Cables in a carrier's hull hang in rubber-lined clips below the deck. This part holds one clip under a deck member.

- Datum: the clip's screw, at the height of this part's upper face under the clip.
- The deck member is a square tube with corners of 4 mm radius. Its upright side face is 35 mm from the screw's axis and spans 37 to 77 mm above the datum, flat from 41 to 73 mm. The part is welded to it.
- The clip has a flat tab 15 mm wide, with a hole for an M6 screw, and lies on top. The middle of its loop is up to 23.5 mm from the screw, along the member.
- The screw is driven from above through a hatch. Nobody can hold a nut underneath.
- Load: about 1 kg of cable at five times its weight, so 50 N down at the middle of the loop.
- Dry, closed space; constant vibration.
- 180 are needed a year.

An angle does this job: one leg goes up to the member and one shelf carries the clip. It is S235 sheet, 3 mm thick and 18 mm wide, cut by laser and bent once.

The leg rises to 70 mm, so 29 mm of it lies on the flat of the member's side for the weld. It ends 7 mm below the member's top edge.

The shelf has a 9 mm hole for an M6 rivet nut, on whose 1.5 mm head the clip lies. That puts a fixed thread where no hand can reach a loose nut. The hole leaves 4.5 mm of metal on each side, and the shelf runs on 12 mm past the screw's axis.

The leg sees the most bending: 50 N × 33.5 mm = 1675 N mm on a section of 27 mm³, or 62 MPa. The loop's offset also bends it sideways: 50 N × 23.5 mm = 1175 N mm on 162 mm³, or 7 MPa. That makes about 70 MPa. In 2 mm sheet it would be about 150 MPa, which is a lot for a part that shakes all day.

The model, in FreeCAD:

```python
"""Clip bracket. The clip's screw stands at the origin; the leg lies on a deck member at -y."""

import math

import FreeCAD as App
import Part
from FreeCAD import Vector

SKIN_T, SKIN_R = 3, 3  # the sheet's thickness and its inner bend radius
RIVET_HOLE = 9
BRACKET_W = 18
BRACKET_H = 70
BRACKET_REACH = 35
BRACKET_TIP = 12


def point(y, z):
    """Point of the bracket's section, on its -x side."""
    return Vector(-BRACKET_W / 2, y, z)


def bend(radius):
    """Quarter arc of the fold, from the leg to the foot."""
    y, z = SKIN_R + SKIN_T - BRACKET_REACH, SKIN_R  # the bend's centre
    d = radius * math.sqrt(0.5)
    return Part.Arc(point(y - radius, z), point(y - d, z - d), point(y, z - radius)).toShape()


outer = bend(SKIN_R + SKIN_T)
inner = bend(SKIN_R)
leg_outer, foot_outer = point(-BRACKET_REACH, SKIN_R), point(SKIN_R + SKIN_T - BRACKET_REACH, -SKIN_T)
leg_inner, foot_inner = point(SKIN_T - BRACKET_REACH, SKIN_R), point(SKIN_R + SKIN_T - BRACKET_REACH, 0)

section = Part.Wire([
    Part.makeLine(point(-BRACKET_REACH, BRACKET_H), leg_outer),
    outer,
    Part.makeLine(foot_outer, point(BRACKET_TIP, -SKIN_T)),
    Part.makeLine(point(BRACKET_TIP, -SKIN_T), point(BRACKET_TIP, 0)),
    Part.makeLine(point(BRACKET_TIP, 0), foot_inner),
    inner,
    Part.makeLine(leg_inner, point(SKIN_T - BRACKET_REACH, BRACKET_H)),
    Part.makeLine(point(SKIN_T - BRACKET_REACH, BRACKET_H), point(-BRACKET_REACH, BRACKET_H)),
])
bracket = Part.Face(section).extrude(Vector(BRACKET_W, 0, 0))
bracket = bracket.cut(Part.makeCylinder(RIVET_HOLE / 2, SKIN_T, Vector(0, 0, -SKIN_T)))

result = bracket
Part.show(result)
```
